- Fixed axle for one planet gear in a tug's wheel hub. Six per tug, 480 a year.
- Datum: z = 0 on the carrier's face, towards the planet.
- Carrier: 24 mm hole, 20 mm deep, open at the back. The pin is fitted on the bench and must not turn.
- Cap: 20 mm hole through a 10 mm plate that starts at z = 32.4. It is put on last and taken off for service.
- Between them runs a planet on a needle bearing, 25 mm inside and 26 mm long, which has no inner ring. A thrust washer with a 25.1 mm bore lies at each side.
- Load: 13.3 kN across each pin when the brake locks, with the three planets of a hub sharing equally.
- Gear oil. The pin must stay captive even if its fit loosens.

With no inner ring, the needles roll on the pin itself. It therefore needs a hard, ground surface over a tough core: 16MnCr5, turned, case hardened and ground.

Three diameters do the work. The root is 24.05 mm and is pressed 17 mm deep into the carrier's 24 mm hole. The race is 24.99 mm. The nose is 19.97 mm and slips into the cap, so the cap comes off by hand. The two steps also trap the pin: it can sink no deeper than the carrier's face, and the cap stops it 0.1 mm from the other step.

A grinding wheel can't leave a sharp inner corner, and a radius of 0.2 mm at the steps can hold the pin off the carrier's face by more than the 0.1 mm that the cap has to spare. So root and nose each have a run-out groove at their step, 2 mm wide and 0.2 mm deep. It is turned with a corner radius of 0.2 mm at most, which then stays below the ground surface. Between groove and chamfer, the root grips over 14 mm.

Support at both ends matters. Because of the groove, the hole holds the pin only from 2 mm below the carrier's face. Held only in the carrier, the pin would see 13.3 kN at a lever of 18 mm, about 186 MPa in the groove, and would tilt the planet's teeth. With a cap that fitted without play it would bend at roughly 75 MPa. But the nose has 0.015 mm of play on each side, and the load bends the free pin by only about 0.02 mm there, so the cap takes hold late and carries little. Reckon with up to 186 MPa in the groove, and with a planet that tilts by up to 0.017 mm over its width. The core yields at roughly 600 MPa, so the pin is strong enough even so.

The nose ends 0.5 mm below the cap's outer face, and both ends are chamfered by 1 mm for assembly.

The part in build123d (millimetres):

```python
"""Planet pin. The brief's datum, the carrier's face, is CARRIER_TOP here, at z = 126; +Z points to the cap."""

from build123d import *

BEARING_SHIM_T = 0.5
PLANET_WASHER = (25.1, 42, 1)
B32016 = (80, 125, 29)
HUB_BEARINGS_Z = (42, 76.5)
HUB_FACE_Z = HUB_BEARINGS_Z[1] + B32016[2] + BEARING_SHIM_T
CARRIER_T = 20
CAP_T = 10
CAP_SEAT_D = 20
PLANET_W = 30
PLANET_PLAY = 0.2
PLANET_PIN_D = 25
PLANET_Z = HUB_FACE_Z + CARRIER_T + PLANET_WASHER[2] + PLANET_PLAY


def outline(corners, plane=Plane.XY):
    """A sketch through the corners; a third number rounds that corner."""
    points = [corner[:2] for corner in corners]
    if sum(a[0] * b[1] - a[1] * b[0] for a, b in zip(points, points[1:] + points[:1])) < 0:
        points.reverse()
    with BuildSketch(plane) as sketch:
        Polygon(*points, align=None)
        for u, v, radius in (corner for corner in corners if len(corner) > 2):
            fillet(sketch.vertices().sort_by_distance((u, v, 0))[0], radius)
    return sketch.sketch


def chamfered(section):
    """The (radius, z) corners of a turned section given as (diameter, z); a third number chamfers that corner."""
    points, out = [Vector(corner[0] / 2, corner[1]) for corner in section], []
    for k, (corner, here) in enumerate(zip(section, points)):
        if len(corner) > 2:
            out += [here + (other - here).normalized() * corner[2] for other in (points[k - 1], points[(k + 1) % len(points)])]
        else:
            out.append(here)
    return [(p.X, p.Y) for p in out]


def turned(section):
    return outline(chamfered(section), Plane.XZ)


CARRIER_TOP = HUB_FACE_Z + CARRIER_T
CAP_Z = PLANET_Z + PLANET_W + PLANET_PLAY + PLANET_WASHER[2]
PIN_STEP_Z, PIN_END_Z = CAP_Z - 0.1, CAP_Z + CAP_T - 0.5  # its two steps shut it in between carrier and cap
RUN_OUT_W, RUN_OUT_DEPTH = 2, 0.2  # a groove at each step, for the grinding wheel; corner radius 0.2 at most
PLANET_PIN = [(0, HUB_FACE_Z + 3), (PLANET_PIN_D - 0.95, HUB_FACE_Z + 3, 1), (PLANET_PIN_D - 0.95, CARRIER_TOP - RUN_OUT_W),
              (PLANET_PIN_D - 0.95 - 2 * RUN_OUT_DEPTH, CARRIER_TOP - RUN_OUT_W), (PLANET_PIN_D - 0.95 - 2 * RUN_OUT_DEPTH, CARRIER_TOP), (PLANET_PIN_D - 0.01, CARRIER_TOP),
              (PLANET_PIN_D - 0.01, PIN_STEP_Z, 0.4), (CAP_SEAT_D - 0.03 - 2 * RUN_OUT_DEPTH, PIN_STEP_Z), (CAP_SEAT_D - 0.03 - 2 * RUN_OUT_DEPTH, PIN_STEP_Z + RUN_OUT_W),
              (CAP_SEAT_D - 0.03, PIN_STEP_Z + RUN_OUT_W), (CAP_SEAT_D - 0.03, PIN_END_Z, 1), (0, PIN_END_Z)]
section = PLANET_PIN

with BuildPart() as piece:
    revolve(turned(section), Axis.Z)

result = piece.part
```
